In a sack-palletizing robot this link carries the turret's level up to the elbow, joining two parallel 40 mm pins 1,249.25 mm apart; each pin has two opposed taper roller bearings, 40 x 68 x 19 mm, reaching 22 mm either side of the link's mid-plane, with 50 x 68 x 8 mm lip seals, except that a cap with six M6 screws on an 85 mm circle closes the upper end's right side. The lower end sits in a fork 74 mm wide, and the upper end beside a lug whose face is 34 mm left of the mid-plane. With x from lower to upper pin and y to the rear, it must clear a 52 mm radius eye at (592, −30) and a housing corner at (169, −31); it normally carries 2.5 kN, but 41 kN of compression when a stop is hit, in dust, and 300 are needed a year.

A straight link between these pins would run through the eye at x = 592, so I bow it to the rear. At mid-length it spans y = 66 to 170, and it passes the housing corner with about 24 mm to spare.

The bow costs bending: 41 kN x 118 mm = 4.8 kN m. I make the link 104 mm deep and 40 thick, with pockets on both sides that leave a 12 mm web and flanges of about 15 mm. Bending and compression together come to about 110 MPa, which ductile iron takes easily.

The shape is symmetrical about its mid-plane, so it is sand cast flat without a core. Each eye is 64 mm wide, leaving 5 mm to each fork cheek and 2 mm to the lug. The cups seat against a 6 mm land in the middle. Both eyes are bored in each set-up, because their distance is what keeps the tool level. Grease enters between the bearings.

CAD program (CadQuery, mm):

```python
"""Rear link: the lower pin's axis crosses the mid-plane at the origin, X runs to the upper pin, Y to the left and Z to the rear, which is the brief's y."""

from math import asin, atan2, cos, hypot, radians, sin, tan
import cadquery as cq

LOWER_ARM = 1250
CAMBER = 0.75  # the rear link is so much shorter than the lower arm, and its fork stands higher to match: as the arm leans, this takes up what the turret gives to the balancer's pull
DRAFT, STOCK, LEAD_IN = 1.5, 3, 0.6
TIGHT = 0.02
LINK_EYE_R, LINK_T, LINK_WEB = 52, 40, 12
EYE_HALF = 32
EYE_SHOULDER = 3
SMALL_TAPER_OUTSIDE = 68
PITCH = 1  # M6


class Eye(tuple):
    """A circle (x, y, r) that an outline runs round."""


def corners(nodes):
    """An anticlockwise path round Eyes and through corners (x, y, radius): where each bend starts and ends."""
    ways = []
    for a, b in zip(nodes, nodes[1:] + nodes[:1]):
        long, wide = b[0] - a[0], b[1] - a[1]
        radii = [n[2] if isinstance(n, Eye) else 0 for n in (a, b)]
        ways.append(atan2(wide, long) + asin((radii[0] - radii[1]) / hypot(long, wide)))
    bends = []
    for k, node in enumerate(nodes):
        x, y, r = node
        into, out = ways[k - 1], ways[k]
        if isinstance(node, Eye):
            bends.append(((x + r * sin(into), y - r * cos(into)), (x + r * sin(out), y - r * cos(out))))
        else:
            back = r * abs(tan((out - into) / 2))
            bends.append(((x - back * cos(into), y - back * sin(into)), (x + back * cos(out), y + back * sin(out))))
    return bends


def slab(nodes, y, high, edge):
    """A side outline (x, z) drawn from y to the right with the foundry's draft, its far edge rounded."""
    bends = corners(nodes)
    path = cq.Workplane("XZ", origin=(0, y, 0)).moveTo(*bends[-1][1])
    for start, end in bends:
        path = path.lineTo(*start).tangentArcPoint(end, relative=False)
    return path.close().extrude(high, taper=DRAFT).faces("<Y").edges().fillet(edge)


def spin_y(x, profile):
    """A profile (r, y) turned about the pin's axis at x."""
    return cq.Workplane("XY", origin=(x, 0, 0)).polyline(profile).close().revolve(360, (0, 0), (0, 1))


def tapped(m, thread, deep):
    """The hole's mouth is at the origin, Z pointing out of the metal."""
    d = m - PITCH
    profile = [(0, -deep - 0.3 * d), (d / 2, -deep), (d / 2, -thread), (m / 2, -thread), (m / 2, 0), (0, 0)]
    return cq.Workplane("XZ").polyline(profile).close().revolve(360, (0, 0), (0, 1))


REAR_LINK = LOWER_ARM - CAMBER
EYES = (0, REAR_LINK)


def beside_eye(edge):
    """The sharp inside corners where the eyes stand out of the link's sides."""
    p = edge.positionAt(0.5)
    return (
        LINK_T / 2 - 6 < abs(p.y) < LINK_T / 2 + 1
        and 0 < p.x < REAR_LINK
        and any(LINK_EYE_R - 2 < hypot(p.x - x, p.z) < LINK_EYE_R for x in EYES)
    )


def rear_link_body():
    """Bowed backward, to clear the balancer and its fork when the arm leans forward."""
    middle = REAR_LINK / 2
    half_turn = ((middle, 0, 0), (middle, 0, 1), 180)  # the link is the same from end to end and from side to side
    panel = [Eye((185, 48, 31)), (430, 77, 1000), Eye((555, 116, 37)), (420, 144, 1000)]
    other = [type(n)((REAR_LINK - n[0], *n[1:])) for n in reversed(panel)]
    side_view = [Eye((0, 0, 46)), (middle, 103, 1290), Eye((REAR_LINK, 0, 46)), (middle, 221, 1350)]

    side = slab(side_view, 0, LINK_T / 2, 5)
    body = side.union(side.rotate(*half_turn))
    for nodes in (panel, other):
        pocket = slab(nodes, LINK_T / 2, (LINK_T - LINK_WEB) / 2, 8)
        body = body.cut(pocket).cut(pocket.rotate(*half_turn))

    r, high = LINK_EYE_R, EYE_HALF + STOCK
    for x in EYES:
        body = body.union(spin_y(x, [(0, -high), (r - 1, -high), (r, 0), (r - 1, high), (0, high)]))
        body = body.cut(spin_y(x, [(0, -high), (31, -high), (30, 0), (31, high), (0, high)]))
    return body.edges().filter(beside_eye).fillet(6)


link = rear_link_body()

# Each eye is faced and bored for its two bearings
seat_r = (SMALL_TAPER_OUTSIDE - TIGHT) / 2
face_r, clear = LINK_EYE_R + 2, EYE_HALF + STOCK + 1
for x in EYES:
    for s in (-1, 1):
        seat = [
            (0, s * EYE_SHOULDER),
            (seat_r, s * EYE_SHOULDER),
            (seat_r, s * (EYE_HALF - LEAD_IN)),
            (seat_r + LEAD_IN, s * EYE_HALF),
            (face_r, s * EYE_HALF),
            (face_r, s * clear),
            (0, s * clear),
        ]
        link = link.cut(spin_y(x, seat))

# The small cap's screws, in the right face of the upper eye
cap_hole = tapped(6, 14, 14 + 3 * PITCH).rotate((0, 0, 0), (1, 0, 0), 90)
for k in range(6):
    angle = radians(360 * k / 6)
    link = link.cut(cap_hole.translate((REAR_LINK + 85 / 2 * cos(angle), -EYE_HALF, 85 / 2 * sin(angle))))

# From the rim of an eye to the gap between its two bearings
grease_way = tapped(6, 8, LINK_EYE_R - 28).translate((0, 0, LINK_EYE_R))
for x, angle in zip(EYES, (110, 70)):
    link = link.cut(grease_way.rotate((0, 0, 0), (0, 1, 0), 90 - angle).translate((x, 0, 0)))

result = link
```
